In a wall safe's door this piece draws two 22 mm bolts inward by 24.7 mm, and a second one, turned half round, does the same below, so 4,000 are made a year. With y measured outward from the knob's height along its centre line, the thrown bolts' inner faces lie at y 137.5, 38 mm either side and 22 mm above the door, with 10 mm necks that grip 2.9 mm, and the bolts slide in guides welded to the door from y 140.5 to 150; a 7.9 mm guide post stands at y 38, a 12 mm stud at y 142, 14 mm to one side or the other, and a riveted pin with a 5.2 mm shank at y 78 is driven by a 45 degree slot below, with up to 400 N inward and 400 N sideways. Its flat part must run in grease between 8.4 and 11.4 mm above the door.

The stud stands between the bolts, so the shape is a fork: a stem 24 mm wide and two prongs of 20 mm, 56 mm apart, which clear the stud on whichever side it comes. Being symmetrical, one piece serves above and below.

It is laser cut from 2.66 mm S235, folded and zinc plated. Each prong ends in a tab bent up to the bolt's height, with a 10.8 mm hole for the neck; the sheet's thickness leaves the clip 0.24 mm of play.

The post runs in a slot 8.3 mm wide, with 1.5 mm to spare at each end of the stroke, so the stroke isn't stopped here. The pin sits between the post and the bolts, so its sideways push is held on both sides. Bending in the stem is then about 10 N m / 250 mm³ = 40 MPa.

CAD program (CadQuery, mm):

```python
"""Vertical slide. A fork that carries two bolts past the middle stud. Its follower lies between its post and the bolts' guides.
z starts at the sheet's underside, which runs 8.5 mm above the door."""

from math import cos, radians, sqrt
import cadquery as cq

SLIDE_T = 2.66
COVER_H = 314
BOLT_OUT = 22.5
BOLT_PITCH = 76
BOLT_Z = 22
CRANK_R, CRANK_FROM, SWING = 17.5, 45, 90
STROKE = CRANK_R * (cos(radians(CRANK_FROM)) - cos(radians(CRANK_FROM + SWING)))  # draws the bolts inside the cover, which then lifts off
BOLT_L = 42
NECK_HOLE = 10.8
TOP_FACE = COVER_H / 2 + BOLT_OUT - BOLT_L
CROSS_Z = 8.5
FLANGE_TOP = 31.5
TAB = 20
SLOT = 8.3
SLOT_L = STROKE + 3
POST_Y = 38
FOLLOWER_Y = 78
RIVET_D = 5.2


def flange(x, edge, width, top, t):
    """Folds a flange up from the +y edge of the sheet, with an inner bend radius of t."""
    mid = sqrt(0.5)
    return (
        cq.Workplane("YZ", origin=(x, 0, 0))
        .moveTo(edge, 0)
        .threePointArc((edge + 2 * t * mid, 2 * t * (1 - mid)), (edge + 2 * t, 2 * t))
        .lineTo(edge + 2 * t, top)
        .lineTo(edge + t, top)
        .lineTo(edge + t, 2 * t)
        .threePointArc((edge + t * mid, 2 * t - t * mid), (edge, t))
        .close()
        .extrude(width / 2, both=True)
    )


edge = TOP_FACE - 2 * SLIDE_T
outer, inner = (BOLT_PITCH + TAB) / 2, (BOLT_PITCH - TAB) / 2
half = [(12, POST_Y - 11), (12, 90), (outer, 114), (outer, edge), (inner, edge), (inner, 118)]

slide = (
    cq.Workplane("XY")
    .polyline(half + [(-x, y) for x, y in reversed(half)])
    .close()
    .extrude(SLIDE_T)
    .edges("|Z")
    .edges(cq.selectors.BoxSelector((-outer - 1, 0, -1), (outer + 1, edge - 1, SLIDE_T + 1)))
    .fillet(5)
)
slide = slide.cut(
    cq.Workplane("XY")
    .center(0, POST_Y + STROKE / 2)
    .slot2D(SLOT_L + SLOT, SLOT, 90)
    .extrude(SLIDE_T)
)
slide = slide.cut(cq.Workplane("XY").center(0, FOLLOWER_Y).circle(RIVET_D / 2).extrude(SLIDE_T))

for s in (-1, 1):
    slide = slide.union(flange(s * BOLT_PITCH / 2, edge, TAB, FLANGE_TOP - CROSS_Z, SLIDE_T))

slide = slide.cut(
    cq.Workplane("XZ", origin=(0, TOP_FACE, 0))
    .pushPoints([(s * BOLT_PITCH / 2, BOLT_Z - CROSS_Z) for s in (-1, 1)])
    .circle(NECK_HOLE / 2)
    .extrude(SLIDE_T)
)

result = slide
```
